Please design the lower shell of a 1.5 kg model speedboat that planes on fresh water at up to 5 m/s. We build 50 a year, with little money for tools.

Measure x forward from the deck's aft edge and depth down from the underside of the deck's flange. The deck is 234 mm wide to x = 245, then narrows to a blunt bow at x = 696. A thin skirt hangs 5 mm down round its edge, and the shell is glued inside that. The deck's deepest part is a channel about 40 mm wide, from x = 188 to 401, with its underside at depth 57.

Two 7 mm tubes pass through and are glued in. One is upright at x = 103. The other slopes down aft at 12°, its axis at depth 60 at x = 219. A flat skeg sole, 20 mm wide, is glued outside from x = 146 to 254. Water between the shells must drain through a hole for a bought 8 mm bung.

Fifty shells a year suit one forming tool, so the hull is vacuum-formed from 2 mm ABS sheet and routed. The wall averages 1.2 mm.

The sides flare 18° and the transom leans 3°, so the shell leaves its tool. The bottom is a V of 15° aft that deepens towards the bow to cut waves, with hard chines and two spray rails a side to throw water off. Its point is cut flat at depth 60.3. That leaves 2 mm under the deck's channel and a pad about 34 mm wide for the 20 mm skeg.

A flange turns outward at the top for the glue and ends 2.6 mm inside the deck's edge, clear of the skirt.

The sloping tube cuts a long ellipse in the keel, so it gets a slot of 41 × 7.2 mm; the upright one gets a 7.2 mm hole. Both leave 0.1 mm a side for glue and locate the tubes. The 8 mm drain sits high in one corner of the transom: stood on its stern, the boat runs dry.

CAD program (CadQuery, mm):

```python
"""Hull. x is the brief's, y runs to port and z up: depth 0, the top of this flange, is z = 110.8."""

import math
import cadquery as cq

WALL = 1.2  # the mean of the formed sheet, which thins to 0.7 in the deepest corners
SHEER = [(0, 117, 7), (245, 117, 1500), (440, 108, 480), (575, 71, 550), (696, 7.5, 5)]
FLANGE_Z = 112
HULL_TOP = [(8.5, 108.5, 6), (245, 108.5, 1500), (438, 99.7, 480), (571, 63, 550), (686, 3.5, 3.5)]
HULL_FOOT, FOOT_Z = [(12, 87, 7), (245, 87, 1200), (430, 80, 380), (560, 52, 450), (672, 3.5, 3.5)], 44  # where the sides would meet this level
HULL_RIM = 2.6  # its flange ends so far inside the sheer
BOTTOM = [(-10, 46, 15), (80, 46, 15), (170, 46, 15), (260, 46, 15), (350, 46, 16), (440, 47, 19),
          (520, 53, 24.5), (590, 65, 30), (650, 83, 34), (700, 106, 37)]  # x, height of the V's point, deadrise; 2 clear of the deck's channel
KEEL_R, CHINE_R, RAIL_R, PAD_Z = 6, 2.5, 2, 50.5  # the keel is flat aft
RAIL_ROWS = [(20, *BOTTOM[1][1:]), *BOTTOM[2:8]]
RAILS = [(42, 42, 42, 41, 37, 29, 18), (74, 74, 74, 72, 65, 51, 32)]  # y of the spray rails at these rows
RAIL_DROP = (-1, 2.2, 2.5, 2.5, 2.5, 2, -1)  # they run out at both ends
HULL_SLOT = (200, 241, 7.2)  # from x, to x, width: it locates the stern tube both ways
DRAIN_D, DRAIN_Y, DRAIN_Z = 8, 92, 97  # in a top corner of the transom: stood on its stern, the void between the shells runs dry
TUBE_D = 7
GLUE = 0.1  # the gap for it, round the tubes and over the skeg
STOCK_X = 103


def both_sides(half):
    """A whole outline, anticlockwise, from its port half."""
    return [(x, -y, r) for x, y, r in half] + half[::-1]


def neighbours(corners):
    """Each corner between the one before and the one after."""
    return zip(corners[-1:] + corners[:-1], corners, corners[1:] + corners[:1])


def rounded(sketch, corners):
    """The closed wire round corners (x, y, radius), sharp where the radius is 0."""
    for i, (before, here, after) in enumerate(neighbours(corners)):
        corner, r = cq.Vector(*here[:2]), here[2]
        a, b = ((cq.Vector(*p[:2]) - corner).normalized() for p in (before, after))
        half = a.getAngle(b) / 2
        start, end = (corner + d * (r / math.tan(half)) for d in (a, b))
        sketch = sketch.lineTo(start.x, start.y) if i else sketch.moveTo(start.x, start.y)
        if r:
            middle = corner + (a + b).normalized() * (r / math.sin(half) - r)
            sketch = sketch.threePointArc((middle.x, middle.y), (end.x, end.y))
    return sketch.close()


def outline(corners, z=0, grow=0, least=1):
    """The wire round anticlockwise corners (x, y, radius), its sides moved out by grow."""
    moved = []
    for before, here, after in neighbours(corners):
        a, b = ((cq.Vector(*q[:2]) - cq.Vector(*p[:2])).normalized() for p, q in ((before, here), (here, after)))
        point = cq.Vector(*here[:2]) + cq.Vector(a.y + b.y, -a.x - b.x) * (grow / (1 + a.dot(b)))
        moved.append((point.x, point.y, max(here[2] + math.copysign(1, a.cross(b).z) * grow, least)))
    return rounded(cq.Workplane("XY", origin=(0, 0, z)), moved)


def tan(degrees):
    return math.tan(math.radians(degrees))


def bottom_section(x, z, deadrise, climb, t):
    """All that lies above the V at station x, t inside the hull's outer face."""
    point = z + t * math.hypot(1, tan(deadrise), climb)
    side = point + 120 * tan(deadrise)
    corners = [(-120, side, 0), (0, point, KEEL_R - t), (120, side, 0), (120, 220, 0), (-120, 220, 0)]
    return rounded(cq.Workplane("YZ", origin=(x, 0, 0)), corners)


def rail_section(x, y, point, deadrise, drop, t):
    """A spray rail's flat underside and outer wall, at y on the V."""
    z = point + y * tan(deadrise) - drop + t
    corners = [(y - 14, z, 0), (y - t, z, RAIL_R - t), (y - t + 8 * tan(20), z + 8, 0), (y - 14, z + 8, 0)]
    return rounded(cq.Workplane("YZ", origin=(x, 0, 0)), corners)


def loft(sections, ruled=False):
    return cq.Workplane(obj=cq.Solid.makeLoft([section.val() for section in sections], ruled))


def hull_form(t):
    """All that lies inside the hull's outer face (t = 0) or its inner face (t = WALL), up to the flange."""
    top = FLANGE_Z - WALL
    rows = [(*row, (after[1] - before[1]) / (after[0] - before[0])) for before, row, after in zip(BOTTOM[:1] + BOTTOM, BOTTOM, BOTTOM[1:] + BOTTOM[-1:])]
    sides = loft([outline(both_sides(corners), z, -t * 1.04) for corners, z in ((HULL_FOOT, FOOT_Z), (HULL_TOP, top))], ruled=True)
    form = sides.intersect(loft([bottom_section(*row, t) for row in rows]))
    # the chine: below the top, and shorter than the lines along the keel
    form = form.edges().filter(lambda e: e.BoundingBox().zmax < top - 1 and e.Length() < 400).fillet(CHINE_R - t)
    for across in RAILS:
        rail = loft([rail_section(x, y, point, deadrise, drop, t) for (x, point, deadrise), y, drop in zip(RAIL_ROWS, across, RAIL_DROP)])
        form = form.union(rail).union(rail.mirror("XZ"))
    return form.cut(cq.Workplane("XY", origin=(350, 0, PAD_Z + t)).rect(800, 300).extrude(-20))


def tube_slot(x0, x1, width, z):
    return cq.Workplane("XY", origin=((x0 + x1) / 2, 0, z + 1)).slot2D(x1 - x0, width).extrude(-WALL - 2)


def drain_place():
    """On the transom's outer face, z outward."""
    lean = (HULL_FOOT[0][0] - HULL_TOP[0][0]) / (FLANGE_Z - WALL - FOOT_Z)
    return cq.Plane(origin=(HULL_FOOT[0][0] - lean * (DRAIN_Z - FOOT_Z), DRAIN_Y, DRAIN_Z), xDir=(0, 1, 0), normal=(-1, 0, -lean))


top = FLANGE_Z - WALL
hull = hull_form(0).union(outline(both_sides(SHEER), top, -HULL_RIM).extrude(-WALL))
underside = hull.faces("%PLANE").filter(lambda f: abs(f.Center().z - top + WALL) < 1e-3).val()
hull = hull.newObject(underside.innerWires()[0].Edges()).fillet(1)
hull = hull.cut(hull_form(WALL))
hull = hull.newObject(hull.faces(">Z").val().innerWires()[0].Edges()).fillet(1 + WALL)
hull = hull.cut(tube_slot(*HULL_SLOT, PAD_Z + WALL))
hull = hull.cut(cq.Workplane("XY", origin=(STOCK_X, 0, PAD_Z)).circle(TUBE_D / 2 + GLUE).extrude(3, both=True))
hull = hull.cut(cq.Workplane(drain_place()).circle(DRAIN_D / 2).extrude(3, both=True))

result = hull
```
